We need 100,000 yoke sides a year for a camera mount, for dry use with knocks. Each carries the tilting head's free end and clamps the left half of the pan servo, as seen facing ahead.

Datum: pan axis, deck and servo's mid-plane. The servo's case is 22.6 mm long and 11.8 to 12.6 mm wide, front end 5.9 mm ahead; tabs up to 32.3 mm long, 2.5 mm thick, upper face 17.6 mm up.

On the tilt axis, 17.4 mm ahead and 38.6 mm up, the head has an ear with a 4.6 mm bore, from 17.4 to 19.2 mm out. In fitting, the head's servo reaches 14.65 mm; in use its shaft locates it sideways.

The mating frame brings 2.6 mm spigots, 1.5 mm long, with pilots for 1.7 mm screws, 9.5 mm ahead and 19.9 mm behind, 19.6 mm up.

With the lens tip snagged, a stalled drive puts up to 12 N on the ear.

A separate bearing is not worth its cost for 12 N. I mould a 4.3 mm pin on the wall, which leaves 0.3 mm of play in the ear and reaches 1.5 mm into it. Loaded about 1.4 mm from its collar, it sees 12 x 1.4 / 7.8 = 2.2 MPa in bending. The collar stops 0.6 mm short of the ear, so the pin does not fight the head's sideways location.

The wall's inner face is 14.7 mm out, just enough for the head to pass during fitting. The wall is 1.8 mm thick.

Below, a half seat 6.3 mm deep takes the widest servo, and 0.5 mm crush ribs grip narrower ones. A groove holds the tabs. The frame screws pass through 1.9 mm holes, and sockets round these fit the spigots with 0.06 mm of play.

PA6 suits both the sliding pin and the knocks. The shape draws along the tilt axis without slides.

The part in CadQuery (millimetres):

```python
"""Pin frame: x runs ahead from the pan axis, y up from 13 mm above the deck, and z across from the servo's mid-plane.
It is drawn toward +z and mirrored at the end, so the finished part lies at -z, on the left."""

import math
import cadquery as cq

DRAFT = 0.6
SLOPE = math.tan(math.radians(DRAFT))
ROOT_R, LEAD_IN = 0.4, 0.3  # where a wall stands on another; on seats, pins and pockets
MARK_D, MARK_DEPTH = 4.4, 0.1  # ejector pin marks
SERVO_L = 22.6
SHAFT_OFFSET = 5.4  # from the middle of the case
SERVO_END = SERVO_L / 2 - SHAFT_OFFSET  # from the shaft to the end that the lead leaves
TAB_Z = 17.2
TAB_T = 2.5
TAB_PITCH = 28
SPLINE_TOP = 30.2
HORN_FLOOR = 1.6
BASE_T = 3
YOKE_Z = 13
CRADLE_L, CRADLE_H, CRADLE_HALF, CRADLE_R = 35, 8.8, 9.6, 1.8
CRADLE_X = -5.2
FRONT, REAR = CRADLE_X + CRADLE_L / 2, CRADLE_X - CRADLE_L / 2
END_BEVEL, END_H, TAIL_Y, KINK_Y = 2.6, 7.6, 8.9, 10.5
SHELF_Y, SHELF_OUT, CREASE_Y = 6.8, 12.4, 11
WALL_IN, WALL_T, INNER_CREASE_Y = 14.7, 1.8, 12
WALL_OUT = WALL_IN + WALL_T
TILT_X, TILT_Y = 17.4, 25.6  # the tilt servo's lower tab passes the pan servo even with a span of 32.3
BOSS_R, CROWN_R, CROWN_L, RAKE, NECK_R = 5, 3.3, 12, 37.6, 1.8
WINDOW_X, WINDOW_Y, WINDOW_TOP, STRUT_W = 7.2, 11.9, 21.3, 5.2
RIB_PITCH, RIB_T, RIB_FOOT = 14.5, 1.4, 3.9
JOIN_PITCH, JOIN_Y = 29.4, 6.6  # the two frame screws, which draw the seam shut
JOIN_BORE = 3.5
JOIN_SEAT = 7
JOIN_CLEAR = 1.9
SPIGOT_D, SPIGOT_H, SPIGOT_PLAY = 2.6, 1.5, 0.06  # round each screw, on the mating frame; they locate the pin frame
SEAT_L, SEAT_W, GROOVE_L, GROOVE_H, CORED_Z = 23.2, 12.6, 33, TAB_T + 0.2, 7.9
SEAT_X = SERVO_END - SEAT_L / 2  # the servo lies at the seat's front end, whatever its length
SIDE_RIB, END_RIB, TAB_RIB, CRUSH_W, SIDE_RIB_PITCH = 0.5, 0.9, 0.4, 0.8, 18
SPARE_GROOVE_Y, SPARE_GROOVE_H, SPARE_GROOVE_L = 6.4, 1.6, 25.4  # for shorter, thinner tabs
PIVOT_D, PIVOT_PLAY, COLLAR_D, COLLAR_H = 4.6, 0.3, 6.8, 0.3
END_PLAY, PIVOT_GRIP = 0.6, 1.5  # the ear stands off the collar by more than servo, horn and mouldings stray; the pin's length in the ear
FRAME_MARKS = ((9.7, 18), (2.2, 23.6))
EAR_IN = WALL_OUT + COLLAR_H + END_PLAY
PAN_SERVO_Z = BASE_T + HORN_FLOOR + SPLINE_TOP
GROOVE_Y = PAN_SERVO_Z - YOKE_Z - TAB_Z - GROOVE_H / 2  # the yoke lies on the tabs


def sunk(outline, top, depth):
    """A pocket with draft: the outline is its mouth at the height top."""
    pocket = cq.Workplane("XY").placeSketch(outline).extrude(depth, taper=DRAFT)
    return pocket.mirror("XY", (0, 0, top / 2))


def prism(plane, points, reach):
    """A polygon on a plane, drawn out by reach to both sides."""
    return plane.polyline(points).close().extrude(reach, both=True)


def rake_x(y, inset=0.0):
    """Where the frame's raked rear edge, or a line inset from it, passes the height y."""
    a = math.radians(RAKE)
    return TILT_X - CROWN_L - (CROWN_R - inset - (y - TILT_Y) * math.cos(a)) / math.sin(a)


def yoke_room():
    """The open space above the cradle and inside the wall."""
    flat, far = CRADLE_L / 2 - END_BEVEL, 2 * CRADLE_L
    low = 2 * END_H - CRADLE_H
    floor = [(-far, low), (-flat - 2 * END_BEVEL, low), (-flat, CRADLE_H), (flat, CRADLE_H), (flat + 2 * END_BEVEL, low), (far, low)]
    room = (
        cq.Workplane("XY", origin=(CRADLE_X, 0, 0))
        .polyline(floor + [(far, far), (-far, far)])
        .close()
        .extrude(WALL_OUT, taper=DRAFT)
    )
    inner = [(0, 0), (far, 0), (far, WALL_IN), (INNER_CREASE_Y, WALL_IN), (0, WALL_IN - INNER_CREASE_Y)]
    return room.intersect(prism(cq.Workplane("YZ"), inner, 2 * far))


def crush_rib(x, y, toward, high):
    """A sharp rib on a wall of the seat. It rises from nothing at the seam to its height at the seat's floor."""

    def section(rise):
        return [(rise, 0), (rise - 2 * high, CRUSH_W), (rise - 2 * high, -CRUSH_W)]

    return (
        cq.Workplane(cq.Plane((x, y, 0), toward, (0, 0, 1)))
        .polyline(section(-0.1))
        .close()
        .workplane(offset=SEAT_W / 2)
        .polyline(section(high))
        .close()
        .loft()
    )


def servo_seat():
    """Half of the window for the pan servo, with its crush ribs, and two grooves that run on along the side."""
    depth = SEAT_W / 2
    outline = (
        cq.Sketch()
        .push([(SEAT_X, CRADLE_H / 2)])
        .rect(SEAT_L + 2 * depth * SLOPE, CRADLE_H + 4)
        .reset()
        .push([(-SHAFT_OFFSET, GROOVE_Y)])
        .rect(GROOVE_L, GROOVE_H + 2 * depth * SLOPE)
        .reset()
        .push([(CRADLE_X, SPARE_GROOVE_Y)])
        .rect(SPARE_GROOVE_L, SPARE_GROOVE_H)
        .reset()
        .clean()
    )
    seat = cq.Workplane("XY").placeSketch(outline).extrude(depth, taper=DRAFT)
    # ribs on the side, near the case's stiff corners and above the tabs, in line with the frame screws; on the rear wall; and under both tabs
    for side in (1, -1):
        x = SEAT_X + side * SIDE_RIB_PITCH / 2
        side_rib = [(x, depth - SIDE_RIB), (x + CRUSH_W / 2, depth), (x - CRUSH_W / 2, depth)]
        seat = seat.cut(prism(cq.Workplane("XZ", origin=(0, GROOVE_Y + CRADLE_H, 0)), side_rib, CRADLE_H))
        seat = seat.cut(crush_rib(-SHAFT_OFFSET + side * TAB_PITCH / 2, GROOVE_Y - GROOVE_H / 2, (0, 1, 0), TAB_RIB))
    for y in ((GROOVE_Y - GROOVE_H / 2) / 2, (SPARE_GROOVE_Y + SPARE_GROOVE_H / 2 + CRADLE_H) / 2):
        seat = seat.cut(crush_rib(SEAT_X - SEAT_L / 2, y, (1, 0, 0), END_RIB))
    for y, high in ((GROOVE_Y, GROOVE_H), (SPARE_GROOVE_Y, SPARE_GROOVE_H - 2 * depth * SLOPE)):
        seat = seat.union(
            cq.Workplane("XY", origin=(SEAT_X, y, depth - SIDE_RIB))
            .rect(SEAT_L, high)
            .extrude(CORED_Z - depth + SIDE_RIB, taper=DRAFT)
        )
    # lead-in
    return seat.union(
        cq.Workplane("XY", origin=(SEAT_X, CRADLE_H / 2, 0))
        .rect(SEAT_L + 2 * (depth * SLOPE + LEAD_IN), CRADLE_H + 4)
        .extrude(2 * LEAD_IN, taper=45)
    )


def join_places():
    return [(CRADLE_X + side * JOIN_PITCH / 2, JOIN_Y) for side in (1, -1)]


def yoke_hollows():
    """What both frames lose from their inner side."""
    marks = (
        cq.Workplane("XY", origin=(0, 0, WALL_IN))
        .pushPoints(FRAME_MARKS)
        .circle(MARK_D / 2)
        .extrude(MARK_DEPTH)
    )
    return yoke_room().union(servo_seat()).union(marks)


def half_yoke():
    """The outside that both frames share: half a cradle, a shelf on two ribs, and the wall with its window."""
    neck = TILT_Y - BOSS_R
    crown = TILT_Y + CROWN_R * math.cos(math.radians(RAKE))
    s = (BOSS_R - CROWN_R) / CROWN_L
    c = math.sqrt(1 - s * s)
    frame = (
        cq.Workplane("XY")
        .moveTo(REAR, TAIL_Y)
        .lineTo(REAR, CRADLE_R)
        .tangentArcPoint((REAR + CRADLE_R, 0), relative=False)
        .lineTo(FRONT - CRADLE_R, 0)
        .tangentArcPoint((FRONT, CRADLE_R), relative=False)
        .lineTo(FRONT, neck - NECK_R)
        .tangentArcPoint((FRONT + NECK_R, neck), relative=False)
        .lineTo(TILT_X, neck)
        .threePointArc((TILT_X + BOSS_R, TILT_Y), (TILT_X - BOSS_R * s, TILT_Y + BOSS_R * c))
        .lineTo(TILT_X - CROWN_L - CROWN_R * s, TILT_Y + CROWN_R * c)
        .tangentArcPoint((rake_x(crown), crown), relative=False)
        .lineTo(rake_x(KINK_Y), KINK_Y)
        .close()
        .extrude(WALL_OUT, taper=DRAFT)
        .faces(">Z")
        .edges()
        .fillet(0.4)
    )
    # the wall steps out from the cradle over a shelf and a slope
    step = [(-1, CRADLE_HALF), (SHELF_Y, CRADLE_HALF), (SHELF_Y + 0.1, SHELF_OUT), (CREASE_Y, WALL_OUT), (CREASE_Y, WALL_OUT + 1), (-1, WALL_OUT + 1)]
    frame = frame.cut(prism(cq.Workplane("YZ"), step, CRADLE_L))
    frame = frame.edges(cq.selectors.NearestToPointSelector((CRADLE_X, SHELF_Y, CRADLE_HALF))).fillet(ROOT_R)
    rib = [(RIB_FOOT, CRADLE_HALF), (SHELF_Y + 0.1, CRADLE_HALF), (SHELF_Y + 0.1, SHELF_OUT)]
    for x in (CRADLE_X - RIB_PITCH / 2, CRADLE_X + RIB_PITCH / 2):
        frame = frame.union(prism(cq.Workplane("YZ", origin=(x, 0, 0)), rib, RIB_T / 2))
    tip = rake_x(WINDOW_Y, STRUT_W), WINDOW_Y
    window = (
        cq.Sketch()
        .polygon([tip, (WINDOW_X, WINDOW_Y), (WINDOW_X, WINDOW_TOP), (rake_x(WINDOW_TOP, STRUT_W), WINDOW_TOP), tip])
        .vertices()
        .fillet(1.2)
        .reset()
    )
    frame = frame.cut(sunk(window, WALL_OUT, WALL_T))
    mouth = frame.faces(">Z").val().innerWires()[0]
    return frame.newObject(mouth.Edges()).fillet(0.3)


def pin_frame_outside():
    # pivot pin on its thrust collar
    pin_r, pin_h = (PIVOT_D - PIVOT_PLAY) / 2, EAR_IN + PIVOT_GRIP - WALL_OUT
    pin = (
        cq.Workplane("XZ", origin=(TILT_X, TILT_Y, WALL_OUT))
        .polyline([
            (0, 0),
            (COLLAR_D / 2, 0),
            (COLLAR_D / 2 - 0.1, COLLAR_H),
            (pin_r, COLLAR_H),
            (pin_r, pin_h - LEAD_IN),
            (pin_r - LEAD_IN, pin_h),
            (0, pin_h),
        ])
        .close()
        .revolve(360, (0, 0, 0), (0, 1, 0))
    )
    frame = half_yoke().union(pin)
    # counterbores for the frame screws
    bore = sunk(cq.Sketch().circle(JOIN_BORE / 2), WALL_IN, WALL_IN - JOIN_SEAT)
    for x, y in join_places():
        frame = frame.cut(bore.translate((x, y, 0)))
    return frame


def pin_frame_inside():
    hollows = yoke_hollows()
    # holes for the frame screws, and sockets for the spigots
    socket_r = (SPIGOT_D + SPIGOT_PLAY) / 2
    for x, y in join_places():
        place = cq.Vector(x, y, 0)
        hollows = hollows.union(cq.Solid.makeCone(JOIN_CLEAR / 2 + SLOPE * JOIN_SEAT, JOIN_CLEAR / 2, JOIN_SEAT, place))
        hollows = hollows.union(cq.Solid.makeCone(socket_r, socket_r - SPIGOT_H * SLOPE, SPIGOT_H + LEAD_IN, place))
    return hollows


result = pin_frame_outside().cut(pin_frame_inside()).mirror("XY")
```
